Design the frame of a small servo, between its lid and bottom cover. It places every shaft. Millimetres from the base's centre:
- Outline 40.5×20.2 at the cover seam, z 5.5; lid seam z 27; four ø2 screws at 14.8×35.
- Joints: the cover's lip stands 0.75–1.3 in from the outside and ends at z 6.2; the lid's rebate is 0.6 in from the outside and seats at z 27.7.
- From below: motor ø17×18, y −10.15, face z 22.6, pilot ø6×0.8, M1.6 threads x ±5.5, ø4.1 pinion to z 26.5; potentiometer, y 10.1, body 9.2×10 to z 22.4, ears' top z 19, screws x ±6.6, ø4.4 bush to z 25, ø3 shaft.
- Output bearing, ø6 bore, y 10.1, z 26.7–29.2, 94 N sideways.
- ø2 gear pins: y −1.3, in a ø3.5×1.6 bush from z 23.4, with a ø14.7 wheel at z 25.2–26.2; y −10.9, from z 27.5, its gear ø15.4 from z 26.8, hollow ø7.8 to z 30.6, with its pinion's ø5 end down to z 30.3.
- Lid's ø1.58 locating hole and 1.58 wide slot: x ±7.9, y 3.5.
- Board 16.8 wide, top z 3.9; grommet 5.8×3, z 4.6, +y end.
Yearly: 30,000.

Parts enter from both ends, so I put a 2 mm deck between two rooms that open up and down. Both are cored straight, without slides. At 30,000 a year that suits injection moulding, in PA6-GF30 for stiff shaft seats.

The second gear pin stands 0.75 mm from the motor's axis, right over its pinion. A 7 mm tower bridges the pinion and holds the pin. Its side is cut away where the ø14.7 wheel runs, and it ends at z 30.2, inside the hollow gear.

A hollow post of 5.99 mm carries the bearing and lets the potentiometer's shaft through. Its foot is 7 mm wide over a 4.45 mm bore: 94 N × 3.35 mm gives about 11 MPa there.

Two 1.5 mm dowels place the lid. A curved wall, a cross rib and two screw columns cradle the motor. Two side ribs reach down to 0.15 mm above the board and keep it in place.

The model, in build123d:

```python
"""Middle case."""

import math
from collections import namedtuple
from build123d import *

LENGTH, WIDTH, CORNER_R = 40.5, 20.2, 0.5  # at the lower seam; the standard servo's cut-out is 41 x 20.7
DRAFT, STEP_DRAFT = 0.6, 1.0
LOW_SEAM = 5.5
TOP_SEAM = 27.0
EDGE_R = 0.15
SCREW_PITCH = (14.8, 35.0)
LEAD_Z = 4.6
WALL, LIP_INSET, LIP_H, LIP_PLAY, LIP_LEAD_IN, REVEAL = 1.2, 0.6, 0.7, 0.15, 0.2, 0.1
DOWEL_X, DOWEL_Y, DOWEL_D, DOWEL_H, DOWEL_PAD_R = 7.9, 3.5, 1.5, 2.0, 1.55  # two dowels beside the last mesh set the lid on the deck until the screws clamp it
DOWEL_CORE_X = 7.6
DECK_LOW, DECK_TOP, RIM_WALL, COVER_RIM, WHEEL_CLEAR, ROOT_R = 22.6, 24.6, 1.5, 1.3, 0.2, 0.3
COLUMN_R = 2.1
CRADLE_COLUMN_R = 2.9
SCREW_HOLE_D = 2.2
PILOT_D = 1.7
LEAD_IN = 0.3
CRADLE_LOW = 12.0
CRADLE_OFFSET = 4.6
INNER_RIB_T = 1.1
TOWER_D, TOWER_TOP, TOWER_BORE_D, TOWER_ROOF, TOWER_CLEAR, SHUT_OFF = 7.0, 30.2, 5.0, 26.8, 0.2, 3.0
POST_FOOT_D, POST_BORE_D = 7.0, 3.3
BUSH_BOSS_D, BUSH_PROUD = 5.4, 0.2
HOLD_RIB_X, HOLD_RIB_Y, BOARD_PLAY = 7.3, 6.0, 0.15
Teeth = namedtuple("Teeth", "count module shift thinning")  # the thinnings of a pair add up to its backlash; wheels 1 and 2 are also cut deeper, for room at the tips
MOTOR_PINION, WHEEL_1 = Teeth(11, 0.3, 0.35, 0.02), Teeth(48, 0.3, -0.42, 0.045)
WHEEL_2 = Teeth(50, 0.3, -0.4, 0.03)
PINION_2, WHEEL_3 = Teeth(13, 0.4, 0.3, 0.03), Teeth(35, 0.4, -0.3, 0.03)
PINION_3, OUTPUT_WHEEL = Teeth(17, 0.4, 0, 0.03), Teeth(40, 0.4, 0, 0.02)
END_PLAY = 0.1
WHEEL_2_Z, WHEEL_2_T = 26.8, 1.5
PIN_D = 2.0
OUTER_PIN_Z = 27.5
TOWER_PRESS = 0.02
BUSH_D = 3.5
BUSH_L = 1.6
BUSH_PRESS = 0.03
DECK_BUSH_Z = 23.4
OUTPUT_Y = 10.1
OUTPUT_Z = 26.7
Bearing = namedtuple("Bearing", "bore outer width")
BEARING = Bearing(6, 10, 2.5)  # MR106 above and below, static rating 218 N against 95 N at stall on a 20 mm horn
POST_PLAY = 0.01
RING_RELIEF = 0.2
MOTOR_D = 17.0
MOTOR_PILOT_D = 6.0
MOTOR_PILOT_H = 0.8
MOTOR_PLAY = 0.05
MOTOR_PILOT_PLAY = 0.02
MOTOR_SCREW_PITCH = 11.0
MOTOR_SCREW_SEAT = 24.0
MOTOR_SCREW_HOLE_D = 1.8
MOTOR_SCREW_SINK_D = 3.5
POT_Z = 18.2
POT_EAR_T = 0.8
POT_SCREW_PITCH = 13.2
POT_BOSS_D = 3.8
POT_BUSH_D = 4.4
POT_BUSH_H = 2.6
BOARD_T = 1.0
BOARD_Z = 2.9
GROMMET_W = 5.8
NOTCH_H = 2.7  # squeezes the grommet's rubber by 18% onto the ribbon
ON_FLOOR = (Align.CENTER, Align.CENTER, Align.MIN)
HANGING = (Align.CENTER, Align.CENTER, Align.MAX)


def centres(pinion, wheel):
    return pinion.module * (pinion.count + wheel.count) / 2


def tip_d(teeth):
    return teeth.module * (teeth.count + 2 + 2 * teeth.shift)


def lean(height, draft=DRAFT):
    return height * math.tan(math.radians(draft))


def half_size(z):
    """Half the case's width and length at a height; it is widest at the lower seam."""
    taper = lean(z - LOW_SEAM)
    return WIDTH / 2 - taper, LENGTH / 2 - taper


CENTRE_Y = OUTPUT_Y - centres(PINION_3, OUTPUT_WHEEL)
OUTER_Y = CENTRE_Y - centres(PINION_2, WHEEL_3)
MOTOR_Y = CENTRE_Y - centres(MOTOR_PINION, WHEEL_1)
TOP_JOINT, LOW_JOINT = TOP_SEAM + LIP_H, LOW_SEAM + LIP_H  # where the mouldings seat on each other
KEY_Z = OUTPUT_Z + BEARING.width + RING_RELIEF
END_WALL_Y = half_size(LOW_SEAM)[1]


def level(z):
    return Plane.XY.offset(z)


def case_outline(z, inset=0.0):
    x, y = half_size(z)
    with BuildSketch() as outline:
        RectangleRounded(2 * (x - inset), 2 * (y - inset), CORNER_R)
    return outline.sketch


def corner_pads(reach, radius):
    """Four blocks that stand `reach` inward of the case screws and run out through the corners."""
    size = 4 * reach
    with BuildSketch() as pads:
        with GridLocations(SCREW_PITCH[0] + size - 2 * reach, SCREW_PITCH[1] + size - 2 * reach, 2, 2):
            RectangleRounded(size, size, radius)
    return pads.sketch


def dowel_pads(radius):
    """Two blocks that stand round the dowels and run out through the side walls."""
    with BuildSketch() as pads:
        with Locations((DOWEL_X, DOWEL_Y)):
            SlotCenterPoint((radius, 0), (0, 0), 2 * radius)
        mirror(about=Plane.YZ)
    return pads.sketch


def screw_slots(width):
    """Beside the motor there is no room for a wall round the case screws: their holes open toward it."""
    screw = Vector(SCREW_PITCH[0] / 2, -SCREW_PITCH[1] / 2)
    with BuildSketch() as slots:
        SlotCenterPoint(screw + (Vector(0, MOTOR_Y) - screw) / 4, screw, width)
        mirror(about=Plane.YZ)
    return slots.sketch


def room(mouth, floor, pad_r, pads=4, wall=WALL):
    """The drafted hollow between the walls and the screw pads; with two pads, only the lead end has them."""
    with BuildPart() as hollow:
        for z in (mouth, floor):
            closing = lean(abs(z - mouth))
            with BuildSketch(level(z)):
                add(case_outline(mouth, wall + closing))
                add(corner_pads(pad_r + closing, pad_r + closing).faces().sort_by(Axis.Y)[-pads:], mode=Mode.SUBTRACT)
        loft(ruled=True)
        rim = hollow.faces().sort_by_distance((0, 0, mouth))[0].edges()
        fillet(hollow.edges() - rim, ROOT_R)
    return hollow.part


with BuildPart() as body:
    with BuildSketch(level(LOW_SEAM + REVEAL)):
        add(case_outline(LOW_SEAM + REVEAL))
    extrude(amount=TOP_SEAM - LOW_SEAM - REVEAL, taper=DRAFT)

    # Lip, gear deck with its dowels, and the room under it
    with BuildSketch(level(TOP_SEAM)):
        add(case_outline(TOP_SEAM, LIP_INSET + LIP_PLAY))
    extrude(amount=LIP_H, taper=STEP_DRAFT)
    chamfer(body.edges().group_by(Axis.Z)[-1], LIP_LEAD_IN)
    outside = body.part
    add(room(TOP_JOINT, DECK_TOP, COLUMN_R, wall=RIM_WALL), mode=Mode.SUBTRACT)
    with Locations((0, OUTER_Y, WHEEL_2_Z - WHEEL_CLEAR - END_PLAY)):
        Cylinder(tip_d(WHEEL_2) / 2 + WHEEL_CLEAR, WHEEL_2_T, align=ON_FLOOR, mode=Mode.SUBTRACT)
    pads = extrude(level(DECK_TOP) * dowel_pads(DOWEL_PAD_R), TOP_JOINT - DECK_TOP, taper=DRAFT, mode=Mode.PRIVATE)
    add(pads & outside)
    with Locations((0, DOWEL_Y, TOP_JOINT)), GridLocations(2 * DOWEL_X, 0, 2, 1):
        Cone(DOWEL_D / 2, DOWEL_D / 2 - lean(DOWEL_H), DOWEL_H, align=ON_FLOOR)
    chamfer(body.edges().group_by(Axis.Z)[-1], LEAD_IN)
    with BuildSketch(level(LOW_JOINT)):
        add(case_outline(LOW_JOINT, LIP_INSET))
    extrude(amount=-LIP_H, taper=-STEP_DRAFT, mode=Mode.SUBTRACT)
    with Locations((0, END_WALL_Y - LIP_INSET / 2, LOW_JOINT)):  # a tongue in the rebate bears on the grommet
        Box(GROMMET_W - 2 * LIP_PLAY, WALL - LIP_INSET / 2, LIP_H / 2, align=(Align.CENTER, Align.MAX, Align.MAX))
    add(room(LOW_JOINT, DECK_LOW, COLUMN_R, pads=2), mode=Mode.SUBTRACT)
    with Locations((0, DOWEL_Y, DECK_LOW)), GridLocations(2 * DOWEL_CORE_X, 0, 2, 1):
        cored = TOP_JOINT - WALL - DECK_LOW
        Cone(DOWEL_D / 2, DOWEL_D / 2 - lean(cored), cored, align=ON_FLOOR, mode=Mode.SUBTRACT)
    with Locations((0, END_WALL_Y, LEAD_Z)):
        Box(GROMMET_W, 3 * WALL, NOTCH_H, mode=Mode.SUBTRACT)

    # Motor cradle: a cross rib, a curved wall and two screw columns, hollowed to the can
    span, pocket_r = 2 * half_size(DECK_LOW)[0] - WALL, MOTOR_D / 2 + MOTOR_PLAY
    with BuildSketch(level(DECK_LOW)):
        with Locations((0, MOTOR_Y)):
            Circle(pocket_r + WALL + lean(DECK_LOW - CRADLE_LOW))
        with Locations((0, MOTOR_Y + CRADLE_OFFSET)):
            Rectangle(LENGTH, LENGTH, align=(Align.CENTER, Align.MAX), mode=Mode.SUBTRACT)
            Rectangle(span, INNER_RIB_T, align=(Align.CENTER, Align.MIN))
    extrude(amount=CRADLE_LOW - DECK_LOW, taper=DRAFT)
    depth = DECK_LOW - LOW_JOINT
    with BuildSketch(level(DECK_LOW)):
        add(corner_pads(CRADLE_COLUMN_R, CRADLE_COLUMN_R).faces().sort_by(Axis.Y)[:2])
        add(case_outline(DECK_LOW, LIP_INSET), mode=Mode.INTERSECT)
    extrude(amount=-depth, taper=DRAFT)
    with Locations((0, MOTOR_Y, DECK_LOW)):
        Cone(pocket_r + lean(depth), pocket_r, depth, align=HANGING, mode=Mode.SUBTRACT)
    with BuildSketch(level(LOW_JOINT)):
        add(screw_slots(SCREW_HOLE_D + 2 * lean(depth) + END_PLAY))
    extrude(amount=depth, taper=DRAFT, mode=Mode.SUBTRACT)

    # Ribs that stiffen the sides and hold the board down, and the potentiometer's bosses
    # Below the joint each rib steps back, to pass inside the cover's rim
    for inset, low in ((WALL - lean(depth) - EDGE_R, LOW_JOINT), (COVER_RIM + LIP_PLAY - lean(depth), BOARD_Z + BOARD_T + BOARD_PLAY)):
        with BuildSketch(level(DECK_LOW)):
            with Locations((HOLD_RIB_X, HOLD_RIB_Y)):
                Rectangle(half_size(LOW_JOINT)[0] - inset - HOLD_RIB_X, WALL, align=(Align.MIN, Align.CENTER))
            mirror(about=Plane.YZ)
        extrude(amount=low - DECK_LOW, taper=DRAFT)
    with BuildSketch(level(DECK_LOW)):
        with Locations((POT_SCREW_PITCH / 2, OUTPUT_Y)):
            Circle(POT_BOSS_D / 2)
            Rectangle((span - POT_SCREW_PITCH) / 2, POT_BOSS_D, align=(Align.MIN, Align.CENTER))
        mirror(about=Plane.YZ)
    extrude(amount=POT_Z + POT_EAR_T - DECK_LOW, taper=DRAFT)
    with Locations((0, OUTPUT_Y, POT_Z + POT_EAR_T)), GridLocations(POT_SCREW_PITCH, 0, 2, 1):
        through = DECK_TOP - POT_Z - POT_EAR_T
        Cone(PILOT_D / 2 + lean(through / 2), PILOT_D / 2 - lean(through / 2), through, align=ON_FLOOR, mode=Mode.SUBTRACT)
        Cone(SCREW_HOLE_D / 2, PILOT_D / 2, LEAD_IN, align=ON_FLOOR, mode=Mode.SUBTRACT)

    # Tower for the outer pin, open toward gear 1, over the motor pinion
    with BuildSketch(level(DECK_TOP)):
        with Locations((0, OUTER_Y)):
            Circle(TOWER_D / 2)
        with Locations((0, CENTRE_Y)):
            Circle(tip_d(WHEEL_1) / 2 + TOWER_CLEAR, mode=Mode.SUBTRACT)
    extrude(amount=TOWER_TOP - DECK_TOP, taper=DRAFT)
    with Locations((0, MOTOR_Y, DECK_LOW)):
        Cylinder((MOTOR_PILOT_D + MOTOR_PILOT_PLAY) / 2, MOTOR_PILOT_H + END_PLAY, align=ON_FLOOR, mode=Mode.SUBTRACT)
        Cone(TOWER_BORE_D / 2, TOWER_BORE_D / 2 - lean(TOWER_ROOF - DECK_LOW, SHUT_OFF), TOWER_ROOF - DECK_LOW, align=ON_FLOOR, mode=Mode.SUBTRACT)
    with Locations((0, OUTER_Y, OUTER_PIN_Z)):
        Cylinder((PIN_D - TOWER_PRESS) / 2, TOWER_TOP - OUTER_PIN_Z, align=ON_FLOOR, mode=Mode.SUBTRACT)
    with Locations((0, MOTOR_Y, DECK_TOP)), GridLocations(MOTOR_SCREW_PITCH, 0, 2, 1):
        CounterBoreHole(MOTOR_SCREW_HOLE_D / 2, MOTOR_SCREW_SINK_D / 2, DECK_TOP - MOTOR_SCREW_SEAT, DECK_TOP - DECK_LOW)

    # Seat of the centre bush, and the hollow post for the lower bearing
    with Locations((0, CENTRE_Y, DECK_BUSH_Z)):
        Cylinder(BUSH_BOSS_D / 2, BUSH_L - BUSH_PROUD, align=ON_FLOOR)
        Cylinder((BUSH_D - BUSH_PRESS) / 2, BUSH_L, align=ON_FLOOR, mode=Mode.SUBTRACT)
    with Locations((0, OUTPUT_Y, DECK_TOP)):
        foot_h, post_top = OUTPUT_Z - DECK_TOP, OUTPUT_Z + BEARING.width - END_PLAY
        Cone(POST_FOOT_D / 2, POST_FOOT_D / 2 - lean(foot_h), foot_h, align=ON_FLOOR)
        Cylinder((BEARING.bore - POST_PLAY) / 2, post_top - DECK_TOP, align=ON_FLOOR)
    chamfer(body.faces().sort_by_distance((0, OUTPUT_Y, post_top))[0].edges(), LEAD_IN)
    with Locations((0, OUTPUT_Y, DECK_LOW)):
        Cylinder((POT_BUSH_D + MOTOR_PLAY) / 2, POT_BUSH_H, align=ON_FLOOR, mode=Mode.SUBTRACT)
        Cone(POST_BORE_D / 2 + lean(KEY_Z - DECK_LOW), POST_BORE_D / 2, KEY_Z - DECK_LOW, align=ON_FLOOR, mode=Mode.SUBTRACT)

    # Case screw holes, cored from both ends
    with Locations((0, 0, DECK_LOW)), GridLocations(*SCREW_PITCH, 2, 2):
        Cone(SCREW_HOLE_D / 2, SCREW_HOLE_D / 2 + lean(TOP_JOINT - DECK_LOW), TOP_JOINT - DECK_LOW, align=ON_FLOOR, mode=Mode.SUBTRACT)
    with Locations((0, SCREW_PITCH[1] / 2, DECK_LOW)), GridLocations(SCREW_PITCH[0], 0, 2, 1):
        Cone(SCREW_HOLE_D / 2 + lean(depth), SCREW_HOLE_D / 2, depth, align=HANGING, mode=Mode.SUBTRACT)

result = body.part
```
